The camera head of an inspection robot turns endlessly round a fixed post, with its cables going up through the middle. Design that post.

- Datum: the top face of the base's 8 mm web; heights upward.
- Base: a 48 mm bore through the web, and four M5 screws from below on a 66 mm circle, in a recess 86 mm across.
- Slip ring: body 22 mm in diameter, reaching 18 mm above the datum. Its flange hangs under the web on three M3 screws on a 35 mm circle. Leads with small plugs need a 12 mm passage above it.
- Shaft seal: 40 mm bore, from 9 to 14 mm.
- Two 6907 bearings (35 mm bore), from 14 to 34 mm.
- Fixed worm wheel: 25 mm bore, from 34 to 60 mm, with a 4 x 4 x 16 mm key; above it an M20 x 1 lock nut, 6 mm high.
- Loads: 7 N m of torque; 100 N sideways at 120 mm.
- 100 a year.

All the fits here are round and share one axis, so this is a lathe part. Seal track, bearing seat and thread are turned in one chucking, so that they run true to each other. Stainless 303 cuts freely and gives the seal a track that needs no plating.

From the 78 x 6 mm flange the diameters step down in the order of assembly: 40 for the seal, 35 for the bearings, 25 for the wheel, then the thread. One nut clamps the wheel's hub and both inner rings against the shoulder at 14 mm. For that, the 35 and 25 mm seats each end 0.2 mm short of the piece they carry.

The bore is 22.5 mm up to 24 mm for the slip ring, then 13 mm for the plugs. At the lower bearing a 100 N push gives 10.6 N m on 3,490 mm³, only 3 MPa. The key passes 7 N m as 560 N, about 19 MPa on the keyway's side.

The 48 mm spigot centres the post in the base.

The part in FreeCAD (millimetres):

```python
"""Pan shaft. Stands still on the base and carries the slip ring; z = 0 is under its flange."""

import math
import FreeCAD as App
import Part
from FreeCAD import Vector


def ring(d, count, start=45):
    """Points evenly spaced on a circle."""
    turns = [math.radians(start + 360 * k / count) for k in range(count)]
    return [(d / 2 * math.cos(a), d / 2 * math.sin(a)) for a in turns]


PITCH = {2: 0.4, 3: 0.5, 4: 0.7, 5: 0.8, 6: 1, 8: 1.25}
B6907 = (35, 55, 10)
PAN_SEAL = (40, 50, 5)
LOCK_THREAD = 20
LOCK_NUT_H = 6
LOCK_RELIEF = 2
LEAD_IN = 0.5
SLIP = 0.02  # off a shaft that slides into a reamed hole
UP = Vector(0, 0, 1)
DOWN = Vector(0, 0, -1)
TRAY_Z = 717
DAMPER_PLATE_T = 2
DAMPER_H = 20
BASE_Z = TRAY_Z + 2 * DAMPER_PLATE_T + DAMPER_H
BASE_H = 68
HEAD_Z = BASE_Z + BASE_H + 2
BASE_RECESS = (86, 12)
BASE_WEB = 8
PAN_FLANGE, PAN_SPIGOT, PAN_SCREWS = (78, 6), (48, BASE_WEB), ring(66, 4)
SLIP_RING = (22, 26)
SLIP_RING_SCREWS = ring(35, 3, 90)
SHAFT_D = 25
SHAFT_BORE = 13
KEY_W = 4
KEY_DEPTH = 2.4
WHEEL_KEY_L = 16
PLATFORM_Z = 24
GEAR_W = 10
GEAR_HUB = (39, 14)
GEAR_BOSS = (31, 2)
BLOCK_H = 30


def drill(shape, points, z, d, depth, up=UP):
    """Drills at the points (x, y) of a level face that looks `up`."""
    return shape.cut([Part.makeCylinder(d / 2, depth, Vector(x, y, z), up * -1) for x, y in points])


def tap(shape, points, z, m, depth, up=UP):
    """A blind tapped hole: the thread, and the core hole under it."""
    shape = drill(shape, points, z, m, depth, up)
    return drill(shape, points, z, m - PITCH[m], depth + 3 * PITCH[m], up)


def turn(*corners):
    """Revolves the outline (diameter, z) about z; a third number chamfers that corner."""
    points, outline = [Vector(c[0] / 2, 0, c[1]) for c in corners], []
    for k, (corner, p) in enumerate(zip(corners, points)):
        neighbours = points[k - 1], points[(k + 1) % len(points)]
        outline += [p + (q - p).normalize() * corner[2] for q in neighbours] if len(corner) > 2 else [p]
    half = Part.Face(Part.makePolygon(outline + outline[:1]))
    return half.revolve(Vector(0, 0, 0), UP, 360)


def key_slot(shape, x, z, length, width, depth):
    """A round-ended keyway along z, cut in from x towards the axis."""
    r, low, high = width / 2, z - (length - width) / 2, z + (length - width) / 2
    slot = Part.Wire([
        Part.LineSegment(Vector(x, -r, low), Vector(x, -r, high)).toShape(),
        Part.Arc(Vector(x, -r, high), Vector(x, 0, high + r), Vector(x, r, high)).toShape(),
        Part.LineSegment(Vector(x, r, high), Vector(x, r, low)).toShape(),
        Part.Arc(Vector(x, r, low), Vector(x, 0, low - r), Vector(x, -r, low)).toShape(),
    ])
    return shape.cut(Part.Face(slot).extrude(Vector(-depth, 0, 0)))


WEB_TOP = BASE_H - BASE_RECESS[1]
PAN_RISE = HEAD_Z - BASE_Z - WEB_TOP  # from the pan shaft's flange to the housing's underside
GEAR_Z = PLATFORM_Z + BLOCK_H / 2
GEAR_LOW, GEAR_HIGH = -GEAR_W / 2 - GEAR_HUB[1], GEAR_W / 2 + GEAR_BOSS[1]
PAN_KEY_Z, PAN_WELL = PAN_RISE + GEAR_Z + (GEAR_LOW + GEAR_HIGH) / 2, SLIP_RING[1] - BASE_WEB + 6


def threaded_end(z, way=1):
    """Outline of a shaft's end from the shoulder at z: relief, then M20 x 1 for the lock nut."""
    core, relief, end = LOCK_THREAD - 1.6, z + way * LOCK_RELIEF, z + way * (LOCK_NUT_H + LOCK_RELIEF)
    return [(SHAFT_D - SLIP, z, 0.3), (core, z), (core, relief), (LOCK_THREAD, relief, 0.6), (LOCK_THREAD, end, 0.6), (SHAFT_BORE, end, LEAD_IN)]


(flange, t), (spigot, depth), well = PAN_FLANGE, PAN_SPIGOT, PAN_WELL
step, shoulder = PAN_RISE + 2 * B6907[2] - 0.2, PAN_RISE + GEAR_Z + GEAR_HIGH - 0.2
shaft = turn((SLIP_RING[0] + 0.5, -depth), (spigot - SLIP, -depth, LEAD_IN), (spigot - SLIP, 0), (flange, 0), (flange, t), (PAN_SEAL[0], t), (PAN_SEAL[0], PAN_RISE, LEAD_IN),
             (B6907[0], PAN_RISE), (B6907[0], step, LEAD_IN), (SHAFT_D - SLIP, step), *threaded_end(shoulder), (SHAFT_BORE, well), (SLIP_RING[0] + 0.5, well))
shaft = key_slot(shaft, SHAFT_D / 2, PAN_KEY_Z, WHEEL_KEY_L, KEY_W, KEY_DEPTH)
shaft = drill(shaft, PAN_SCREWS, t, 5, t)
shaft = tap(shaft, SLIP_RING_SCREWS, -depth, 3, 7, DOWN)

result = shaft
Part.show(result)
```
